This flange passes the turning force of a robot joint from its gear to the next link; 600 are needed a year. Heights run from the joint's seam toward the gear. The link offers a bore of 92 mm that ends at −5 mm, with sixteen radial M4 screws at 6 mm height that reach 5 mm into the bore. The gear's ring, 85 mm across, has its face at 11 mm and sixteen M4 threads on a 77 mm circle that begin 12 mm behind that face. A rubber ring of 66 mm bore and 1.5 mm cord seals on the flange.

On the axis it must hold a 25 × 37 × 7 mm ball bearing, flush with the gear's face, a 25 × 32 × 4 mm shaft seal beyond it, and a 19.5 mm tube of 17 mm bore for wires. In a stop it bears up to 150 N m of torque or 150 N m of tilt.

The sizes left to choose lie between the fixed seats. I turn the flange from 7075-T6, because the radial screws have only 5 mm of thread to hold in. Bearing, seal, tube and rim are cut in one chucking, so they share one axis.

The rim is 91.99 mm, 0.01 under the bore, so the link's collar can close on it and carry the load by friction. A recess 1.5 mm deep centres the gear's ring.

At 150 N m the gear screws share 150 / 0.0385 = 3.9 kN, or about 240 N each, which friction under M4 screws can carry. Their heads sit 9 mm deep and leave 7 mm of metal beneath.

The radial threads are drilled in to a radius of about 37 mm, where they would meet the gear screws. They are therefore turned by half a pitch, 11.25°, and pass between them. A lip 0.8 mm thick stops the pressed tube.

CAD program (build123d, mm):

```python
"""Large output flange."""

import math
from dataclasses import dataclass
from functools import cache
from build123d import *

PITCH = {2: 0.4, 2.5: 0.45, 3: 0.5, 4: 0.7, 5: 0.8, 6: 1, 8: 1.25, 10: 1.5}
CLEAR = {2: 2.4, 2.5: 2.9, 3: 3.4, 4: 4.5, 5: 5.5, 6: 6.6, 8: 9, 10: 11}
COUNTERBORE = {3: 6.5, 4: 8, 5: 10, 6: 11, 8: 15, 10: 18}
LEAD_IN = 0.5
BEARING_GLUE = 0.024


@dataclass(frozen=True)
class Encoder:
    """A magnetic ring with a master and a nonius track, and the chip that is built for its pole width."""
    chip: str
    body: float  # of the chip
    pole: float
    spacing: float  # of the tracks
    pairs: int

    master_r = property(lambda e: e.pole * e.pairs / math.pi)
    reader_r = property(lambda e: e.master_r - e.spacing / 2)
    outside = property(lambda e: round(2 * e.master_r + 3.5))
    inside = property(lambda e: round(2 * (e.master_r - e.spacing) - 3))


MU = Encoder("iC-MU", 5, 1.28, 3.6, 64)
MU200 = Encoder("iC-MU200", 7, 2, 4, 32)


@dataclass(frozen=True)
class JointSize:
    """One size of joint. z runs from the turning seam to the cap, x points to the side port."""
    name: str
    d: float  # barrel
    length: float
    centre: float  # seam to the port's axis
    port: float  # axis to the port's seam
    blend: float  # largest radius between barrel and port
    room: float  # bore behind the ledge
    spigot: tuple  # diameter, height; it stands inside the next housing's skirt
    socket: tuple  # diameter, depth behind the seam; it takes an output flange or a tube
    screw: float  # thread of the port, output and reducer screws
    screw_lengths: tuple  # of these three
    port_screws: int
    reducer: tuple  # diameter, length, bolt circle, screws
    spline: tuple  # circular spline: diameter, width, bolt circle, screws
    cup: float  # flexspline
    face: float  # the reducer's output face
    head_seat: float  # of the output screws
    plate: float  # seal plate
    seal: tuple  # shaft, outside, width
    front_seal: tuple  # the same, in the output flange
    o_rings: tuple  # bore and cord, in the face of the circular spline and in that of the flexspline
    bearing: tuple  # bore, outside, width
    tube_bearing: tuple  # the same, between rotor hub and encoder hub
    motor: tuple  # stator outside, stator bore, rotor bore, stack, end winding
    stack_z: float
    lead_slot: float
    casing: tuple  # diameter, flange, rear end
    ledge: tuple  # thickness, bolt circle, screws, thread, screw length
    shaft: tuple  # bore, wave generator seat, tail
    tube: tuple  # outside, bore
    encoders: tuple  # the motor's, under the board, and the output's, over it
    ring_nut: tuple  # thread, across, height
    post_circle: float
    bridge: float  # the angle between whose posts the cable bridge stands
    board: float
    cap_circle: float
    ring_bore: float

    reducer_end = property(lambda j: j.face + j.reducer[1])
    casing_z = property(lambda j: j.reducer_end + j.plate)
    ledge_z = property(lambda j: j.casing_z + j.casing[1])
    winding_end = property(lambda j: j.stack_z + j.motor[3] + j.motor[4])
    rear_bearing_z = property(lambda j: j.casing[2] - BEARING_LIP - WAVE_HEIGHT - j.bearing[2])
    front_bearing_z = property(lambda j: j.face - j.bearing[2])
    front_seal_z = property(lambda j: j.front_bearing_z - LEAD_IN - j.front_seal[2])
    boss_z = property(lambda j: -j.socket[1] - TUBE_BOSS)
    board_z = property(lambda j: j.casing[2] + BRAKE_LENGTH + STANDOFF)
    bridge_z = property(lambda j: j.board_z + BOARD_T + BRIDGE_POST)
    skirt = property(lambda j: j.spigot[0] + 1)
    plug = property(lambda j: j.socket[0] - PLUG_PLAY)
    throat = property(lambda j: j.socket[0] - 8)
    lead_r = property(lambda j: (j.motor[0] + j.motor[1]) / 4 - 0.5)
    hub = property(lambda j: j.tube_bearing[1] + 2 * HUB_WALL)
    ring_top = property(lambda j: j.board_z - READER_T - READER_GAPS[0])
    output_ring_z = property(lambda j: j.board_z + BOARD_T + READER_T + READER_GAPS[1])
    hub_top = property(lambda j: j.ring_top - MOTOR_RING[0] + MOTOR_RING[2])
    tube_end = property(lambda j: j.board_z + 2)
    collar = property(lambda j: j.tube[0] + 2 * COLLAR_WALL)


LARGE = JointSize("Large", d=117, length=132, centre=71, port=64, blend=22, room=109, spigot=(110, 12), socket=(92, 5), screw=4, screw_lengths=(14, 25, 35), port_screws=16,
                  reducer=(110, 34, 102, 12), spline=(85, 12, 77, 16), cup=63.6, face=11, head_seat=4, plate=3, seal=(30, 40, 5), front_seal=(25, 32, 4), o_rings=((66, 1.5), (90, 1.5)),
                  bearing=(25, 37, 7), tube_bearing=(25, 32, 4), motor=(76, 52, 38, 26, 5), stack_z=56, lead_slot=8, casing=(83, 11, 98), ledge=(7, 95, 8, 5, 16), shaft=(21, 28, 24),
                  tube=(19.5, 17), encoders=(MU, MU200), ring_nut=(22, 25, 3), post_circle=76, bridge=120, board=98, cap_circle=106, ring_bore=95)
PLUG_PLAY = 0.01  # of a flange or tube in a port, H7/g6: the radial screws close the spigot on it, and friction carries the load
BEARING_LIP, WAVE_HEIGHT, PILOT, TUBE_BOSS, TUBE_STOP = 1.1, 1.4, 1.5, 1.5, 0.8
BRAKE_LENGTH = 12
STANDOFF = 6
BOARD_T = 1.6
READER_T, READER_GAPS = 1, (0.4, 0.55)  # to the motor's ring and to the output's
HUB_WALL = 4
COLLAR_WALL = 2.5
MOTOR_RING = (4, 1.6, 0.8)
BRIDGE_POST = 8


@dataclass(frozen=True)
class Holes:
    """A pattern of like holes. Each place lies in a hole's mouth, with z pointing out of the metal."""
    name: str
    at: list
    d: float
    depth: float
    tapped: bool = False
    through: bool = False
    reamed: bool = False
    counterbore: tuple = None
    countersink: float = 0
    fine: float = 0

    pitch = property(lambda h: h.fine or PITCH[h.d])
    drilled = property(lambda h: h.depth + 3 * h.pitch if h.tapped and not h.through else h.depth)
    seats = property(lambda h: [at * Pos(0, 0, -h.counterbore[1] if h.counterbore else 0) for at in h.at])


def drill(*patterns):
    for holes in patterns:
        with Locations(*holes.at):
            if holes.counterbore:
                CounterBoreHole(holes.d / 2, holes.counterbore[0] / 2, holes.counterbore[1], holes.depth)
            elif holes.countersink:
                with Locations((0, 0, LEAD_IN)):
                    CounterSinkHole(holes.d / 2, holes.countersink / 2 + LEAD_IN, holes.depth + LEAD_IN, 90)
            else:
                Hole(holes.d / 2, holes.depth)
            if holes.drilled > holes.depth:
                Hole((holes.d - holes.pitch) / 2, holes.drilled)


def bolt_circle(d, count, z, start=0, down=False):
    return [Rot(0, 0, start + k * 360 / count) * Pos(d / 2, 0, z) * Rot(180 * down, 0, 0) for k in range(count)]


def radial(d, count, z, start=0):
    return [at * Rot(0, 90, 0) for at in bolt_circle(d, count, z, start)]


def half_section(*corners):
    """The half section of a round piece from its corners (diameter, z), or (diameter, z, chamfer)."""
    spots, points = [Vector(c[0] / 2, c[1]) for c in corners], []
    for k, corner in enumerate(corners):
        sides = (spots[k - 1], spots[(k + 1) % len(spots)])
        points += [spots[k] + (side - spots[k]).normalized() * corner[2] for side in sides] if len(corner) > 2 else [spots[k]]
    with BuildSketch(Plane.XZ, mode=Mode.PRIVATE) as sketch:
        Polygon(*points, align=None)
    return sketch.sketch


def plug_holes(j, frame=Location(), through=False):
    """The threads for the port screws, in what plugs into a port."""
    places = [frame * at for at in radial(j.socket[0], j.port_screws, j.spigot[1] / 2, 180 / j.port_screws)]
    return Holes("port screws", places, j.screw, j.screw_lengths[0] - (j.spigot[0] - j.socket[0]) / 2 + 1.5, tapped=True, through=through)


def output_flange_holes(j):
    front = -j.socket[1]
    places = bolt_circle(j.spline[2], j.spline[3], front, down=True)
    return Holes("output screws", places, CLEAR[j.screw], j.face - front + PILOT, through=True, counterbore=(COUNTERBORE[j.screw], j.head_seat - front)), plug_holes(j)


@cache
def make_output_flange(j):
    """It holds the input shaft's front bearing, and before that the lip seal that keeps the gear's grease from the hollow shaft."""
    front, rim, top, boss, stop = -j.socket[1], j.plug, j.face + PILOT, j.tube[0] + 6, j.boss_z + TUBE_STOP
    with BuildPart() as flange:
        revolve(half_section((j.tube[1], j.boss_z, 0.3), (boss, j.boss_z, 0.3), (boss, front), (rim, front, LEAD_IN), (rim, top, LEAD_IN), (j.spline[0], top, LEAD_IN), (j.spline[0], j.face),
                             (j.bearing[1] + BEARING_GLUE, j.face, LEAD_IN), (j.bearing[1] + BEARING_GLUE, j.front_bearing_z), (j.front_seal[1], j.front_bearing_z, 0.3),
                             (j.front_seal[1], j.front_seal_z), (j.tube[0], j.front_seal_z, 0.3), (j.tube[0], stop), (j.tube[1], stop)), Axis.Z)
        drill(*output_flange_holes(j))
    return flange.part


result = make_output_flange(LARGE)
```
